This piece carries the heated bed of a desktop 3D printer along two rods; five are needed a year. Take the middle of its underside as datum, x forward along the travel and y to the right. Three bush saddles bolt on from below at (-44, -85), (44, -85) and (0, 85), each by two M3 screws 13.5 mm either side of its point in y. A belt holder hangs on M3 screws at x -19 and -8 on the centreline, and a belt tensioner on one that must slide from x 12 to 17. Four M3 levelling screws on a 209 mm square pass through 9 mm springs that press down with 32 N each. The 100 °C heater board lies 20.4 mm above the datum. It carries a 1 kg print, moves at 200 mm/s between uprights 290 mm apart, and must hold the bed's lead bundle at its rear edge.

The carriage must be flat and stiff, yet light, since the motor accelerates it with every move. A printed one would creep under the springs so close to a 100 °C board, so it is 6 mm aluminium sheet, laser-cut.

The outline is 222 mm square, which leaves 6.5 mm from each levelling screw's centre to the edge, enough for a 9 mm spring. A full plate would weigh 222 x 222 x 6 mm x 2.68 g/cm³ = 0.79 kg. Cut-outs at the front, at the rear and inside take away about 0.3 kg. They leave webs running from the belt screws toward the corners and a broad rim for the saddles, and their inner corners are rounded by 4 mm.

The screw holes are 3.4 mm and drilled in a jig. The tensioner gets a slot 4.3 mm wide with 5 mm of travel. In the rear cut-out an 8 mm tongue ends in a 14 mm head, so a cable tie round tongue and leads can't slip off.

The model, in OpenSCAD:

```openscad
// Bed carriage.

$fn = 96;

SIDES = [-1, 1];  // left and right, or rear and front
M3_FREE = 3.4;
Y_ROD_Y = 85;
BED_PITCH = 209;
BED_HOLES = [for (a = SIDES, b = SIDES) [a * BED_PITCH / 2, b * BED_PITCH / 2]];
DECK = 222;
DECK_T = 6;
TONGUE_X = -104;  // the bed's leads are tied to it
TONGUE_W = 8;
Y_BUSHES = [[-44, -Y_ROD_Y], [44, -Y_ROD_Y], [0, Y_ROD_Y]];
SADDLE_SCREW_Y = 13.5;
ANCHOR_SCREWS = [-19, -8];
TENSIONER_SCREW = 16;
TENSIONER_TRAVEL = 5;
TENSIONER_SLOT = 4.3;

half = DECK / 2;
web = 14;
rim = 68;

module rounded_rectangle(x, y, r) {
    offset(r = r) square([x - 2 * r, y - 2 * r], center = true);
}

module cut_outs() {
    for (a = SIDES) {
        polygon([for (p = [[half + 1, -88], [half + 1, 88], [96, 72], [96, -72]]) [a * p.x, p.y]]);
        polygon([for (p = [[34, 0], [82, -rim + web], [82, rim - web]]) [a * p.x, p.y]]);
        polygon([for (p = [[-18, web], [18, web], [68, rim - 2], [-68, rim - 2]]) [p.x, a * p.y]]);
    }
}

module screw_holes() {
    saddle_screws = [for (p = Y_BUSHES, b = SIDES) [p.x, p.y + b * SADDLE_SCREW_Y]];
    anchor_screws = [for (x = ANCHOR_SCREWS) [x, 0]];
    for (p = concat(BED_HOLES, saddle_screws, anchor_screws))
        translate(p) circle(d = M3_FREE);
}

module tensioner_slot() {
    translate([TENSIONER_SCREW + 1 - TENSIONER_TRAVEL / 2, 0])
        hull()
            for (a = SIDES)
                translate([a * TENSIONER_TRAVEL / 2, 0]) circle(d = TENSIONER_SLOT);
}

module deck_outline() {
    difference() {
        union() {
            // inner corners rounded, outer ones left as they are
            offset(r = -4) offset(delta = 4) {
                difference() {
                    rounded_rectangle(DECK, DECK, 5);
                    cut_outs();
                }
                translate([TONGUE_X + 2, 0]) square([14, TONGUE_W], center = true);
            }
            translate([2 - half, 0]) rounded_rectangle(4, TONGUE_W + 6, 1);
        }
        screw_holes();
        tensioner_slot();
    }
}

linear_extrude(height = DECK_T) deck_outline();
```
